- **Role:** the floor of a toy's rear half. It ties two side plates together and carries the battery box.
- **Datum:** the body hinge; x forward, y up along the plates.
- **Side plates:** wood, 2.5 mm thick, inner faces 34.2 mm apart. Each has slots 10.25 mm long and 2.75 mm high, centred at (-20.8, 1) and (-51.8, 1).
- **Shared slot:** at the front slot, a spacer's round spigot, 5 mm across, fills the middle of the plate for 2.2 mm from its outer face. A 2.5 mm tapping screw comes through the spacer and ends 6.1 mm from the toy's centre line. It is pulled with up to 86 N.
- **Rear slot:** a 2 x 10 mm tapping screw, with its head on the plate's outer face, ends 9.6 mm from the centre line.
- **Box:** 68.5 x 33.4 mm, about 60 g with cells, on a 40 x 20 mm adhesive pad.
- **Ahead:** the 2 mm hinge rod at (0, 0).
- **Assembly:** by a child with a screwdriver.
- **Yearly:** 20,000, indoors.

A flat board with two tabs a side does all of this, in 2.5 mm plywood that suits the 2.75 mm slots. The laser cuts it in one pass.

The tabs are 10 mm wide and end 0.3 mm below the plates' outer faces, so that whatever is screwed on clamps the plate and not the tab.

Screws must go into the board's edge, which a laser can't drill. Slits do it instead. The front ones are 1.7 mm wide and run to 5.1 mm from the centre line, so the 2.5 mm screw cuts its thread into both sides over about 9 mm behind its point. The rear ones are 1.5 mm wide for 2 mm screws.

The front tabs fork round the spigots with a 5.25 mm gap. That leaves two prongs of about 2.4 mm, which still locate the plate.

The board is 59 mm long. It starts 6 mm behind the hinge, clear of the rod, and holds the whole pad.

CAD program (build123d, mm):

```python
"""Deck. Origin at the middle of its underside, 35.5 mm behind the body hinge and 0.25 mm below it; x forward, y across the toy, z up."""

from build123d import *

PLY = 2.5
TAB, TAB_SINK, SLOT_PLAY = 10, 0.3, 0.25  # tabs end below the plate's face, so that the screws clamp the plate
PILOT, SLIT_L = 1.5, 12  # slit in each tab, in which its screw cuts a thread
LEAD_IN = 0.3
REAR_INSIDE = 34.2  # takes the widest box, 33.9
DECK_TABS = (-20.8, -51.8)
DECK_FRONT, DECK_L = -6, 59
SPIGOT_D = 5
PIVOT_PILOT = 1.7
PIVOT_SLIT_L = 14.5
REAR_OUT = REAR_INSIDE / 2 + PLY
DECK_MIDDLE = DECK_FRONT - DECK_L / 2


def tabbed_board(length, width, tabs):
    """A cross board with a slit tab at each side for every x in tabs."""
    with BuildSketch() as board:
        Rectangle(length, width)
        with Locations(*[(x, 0) for x in tabs]):
            Rectangle(TAB, width + 2 * (PLY - TAB_SINK))
        chamfer([v for v in board.vertices() if abs(v.Y) > width / 2 + PLY / 2], LEAD_IN)
        with Locations(*[(x, side * (width / 2 + PLY)) for x in tabs for side in (-1, 1)]):
            SlotOverall(2 * SLIT_L, PILOT, rotation=90, mode=Mode.SUBTRACT)
    return board.sketch


board = tabbed_board(DECK_L, REAR_INSIDE, [x - DECK_MIDDLE for x in DECK_TABS])
with BuildPart() as deck:
    extrude(board, amount=PLY)
    with BuildSketch(), Locations((DECK_TABS[0] - DECK_MIDDLE, 0)), GridLocations(0, 2 * REAR_OUT, 1, 2):
        Rectangle(SPIGOT_D + SLOT_PLAY, 2 * PLY)  # the front tabs fork round the spigots
        SlotOverall(2 * PIVOT_SLIT_L, PIVOT_PILOT, rotation=90)
    extrude(amount=PLY, mode=Mode.SUBTRACT)

result = deck.part
```
